- Aims the optics that read one spot of a microplate. Each reader has two, one above the plate and one below, turned 180° about x; 1,200 a year.
- Datum: reading point; x right, y back, z away from the plate, mm. The axes turn with the lower head, so its y points to the front.
- Upper seat: a roof at z 22, with an opening x -11.6 to 21.6, y ±7.6. Lower seat: a deck at z 47, with a 12 mm hole at (14, 0) for the absorbance fitting. Both have 3.1 mm pin holes at (-22, 4), (25.5, -9) and screws at (-22, -9), (25.5, 4).
- The plate carrier passes at z 15.
- Fluorescence axis: leans 10° toward -x. Lens 10 mm, seated 18.8 mm out; 8 mm optics, a pierced right-angle prism mirror at z 29 and a cube splitter at z 40. A cap on the back face carries their fibres; an M9 photodiode faces the splitter from the front.
- Absorbance axis: upright at x 14, with a 10 x 1 mm window and an M9 fitting.
- Room: x -28 to 32, y -16 to 18, cap included.
- The plate's chamber is dark, at up to 50 °C.

One part has to work either way up, so both optical axes lie in the plane y = 0: turn the head over about x and they still meet its partner's. The pin holes are reamed right through and both seating faces are threaded, so either face can be the foot.

I mill it from 6061, because the block itself aims the optics, and anodise it black against stray light. The body is 56 x 24 x 25 mm. A 32 x 14 mm snout passes through the roof and ends at z 16, 1 mm short of the carrier.

Mirror and splitter share one pocket, cut from the back at the 10° lean. It is 8.05 mm wide, so its walls square the 8 mm mirror and splitter. The splitter sits flat against the upper end wall; the mirror is a prism, and only its edge meets the lower one. A cutter leaves round corners, so 3 mm bores clear them.

The lens bore is 10.05 mm, drilled along the same leaning axis, with a shoulder that sets the lens 18.8 mm from the reading point. Behind it the bore narrows to 7.5 mm.

The model, in FreeCAD:

```python
"""Read head."""

import math
import FreeCAD as App
import Part
from FreeCAD import Vector

UP = Vector(0, 0, 1)
DOWN = Vector(0, 0, -1)
FORE = Vector(0, -1, 0)
AFT = Vector(0, 1, 0)
PITCH = {3: 0.5, 4: 0.7, 5: 0.8, 9: 1}
BLIND = 8
TIGHT = 0.02


def cos(angle): return math.cos(math.radians(angle))


def tan(angle): return math.tan(math.radians(angle))


def grid(x, y, dx, dy): return sorted({(x + i * dx / 2, y + j * dy / 2) for i in (-1, 1) for j in (-1, 1)})


def corners(x0, x1, y0, y1): return [(x0, y0), (x1, y0), (x1, y1), (x0, y1)]


def level(points, z): return [(x, y, z) for x, y in points]


def moved(turn, points): return [turn.multVec(Vector(*p)) for p in points]


# kind: drill, ream (both through); flat (bored), blind (tapped); thread (in a bore)
def bores(points, along, d, depth, kind="drill"): return [(Vector(*p), along, d, depth, kind) for p in points]


def grown(box, by): return box[0] - by, box[1] + by, box[2] - by, box[3] + by


HEAD, SNOUT, SNOUT_Z, LEAN, EMISSION_Z, EXCITATION_Z, ABSORBANCE_X = (-26, 30, -14, 10, 22, 47), (-11, 21, -7, 7), 16, 10, 29, 40, 14
OPTIC_D = 8
PORT_THREAD = 9
PORT_LENGTH = 5
CUBE = 8
SEAT_PLAY = 0.05
WINDOW_T = 1
LENS_D = 10
LENS_SEAT = 18.8
APERTURE = 7.5
HEAD_SCREWS = [(-22, -9), (25.5, 4)]
HEAD_DOWELS = [(-22, 4), (25.5, -9)]
DOWEL = (3, 10)
CAP_SCREWS = grid(-5.5, (HEAD[4] + HEAD[5]) / 2, 21, 0)
BEAM = App.Rotation(Vector(0, 1, 0), -LEAN)
CUBES_AT = [z / cos(LEAN) for z in (EMISSION_Z, EXCITATION_Z)]  # along the leaning beam
OPTIC_POCKET = grown((-CUBE / 2, CUBE / 2, CUBES_AT[0] - CUBE / 2, CUBES_AT[1] + CUBE / 2), SEAT_PLAY / 2)
CAP_PORTS = [(-z * tan(LEAN), z) for z in (EMISSION_Z, EXCITATION_Z)]
REFERENCE_PORT, ABSORBANCE_PORT = (CAP_PORTS[1][0], HEAD[2], EXCITATION_Z), (ABSORBANCE_X, 0, HEAD[5])
HEAD_HOLES = (bores([ABSORBANCE_PORT], DOWN, OPTIC_D, HEAD[5] - SNOUT_Z) + bores([ABSORBANCE_PORT], DOWN, PORT_THREAD, PORT_LENGTH + 2, "thread")
              + bores([(ABSORBANCE_X, 0, SNOUT_Z)], UP, LENS_D + SEAT_PLAY, WINDOW_T, "flat")
              + [(Vector(*REFERENCE_PORT), AFT, *size) for size in ((OPTIC_D, 8.5, "flat"), (4, 11, "drill"), (PORT_THREAD, PORT_LENGTH + 2, "thread"))]
              + bores(moved(BEAM, [(x, HEAD[3], z) for x, z in corners(*grown(OPTIC_POCKET, -0.6))]), FORE, 3, HEAD[3] + CUBE / 2, "flat")
              + bores([(x, HEAD[3], z) for x, z in CAP_SCREWS], FORE, 3, BLIND, "blind") + bores(level(HEAD_DOWELS, HEAD[5]), DOWN, DOWEL[0] - TIGHT, HEAD[5] - HEAD[4], "ream")
              + bores(level(HEAD_SCREWS, HEAD[5]), DOWN, 3, BLIND, "blind") + bores(level(HEAD_SCREWS, HEAD[4]), UP, 3, BLIND, "blind"))
LENS_HOLES = [(*moved(BEAM, [(0, 0, SNOUT_Z - 1), UP]), d, end - SNOUT_Z + 1, kind)
              for d, end, kind in ((LENS_D + SEAT_PLAY, LENS_SEAT, "flat"), (APERTURE, CUBES_AT[0] - CUBE / 2 + 1, "drill"))]


def block(x0, x1, y0, y1, z0, z1, r=0):
    """A box from z0 to z1, its upright edges rounded by r."""
    box = Part.makeBox(x1 - x0, y1 - y0, z1 - z0, Vector(x0, y0, z0))
    return box.makeFillet(r, [e for e in box.Edges if e.BoundBox.ZLength > 1]) if r else box


def drill(body, holes):
    for at, along, d, depth, kind in holes:
        body = body.cut(Part.makeCylinder(d / 2, depth, at, along))
        if kind == "blind":
            body = body.cut(Part.makeCylinder((d - PITCH[d]) / 2, depth + 2.5, at, along))
    return body


head = block(*HEAD, r=2)
head = head.fuse(block(*SNOUT, SNOUT_Z, HEAD[4], r=2)).removeSplitter()
pocket = block(*OPTIC_POCKET[:2], -CUBE / 2, HEAD[3], *OPTIC_POCKET[2:])
pocket.rotate(Vector(0, 0, 0), Vector(0, 1, 0), -LEAN)
head = head.cut(pocket)
head = drill(head, HEAD_HOLES + LENS_HOLES).removeSplitter()

result = head
Part.show(result)
```
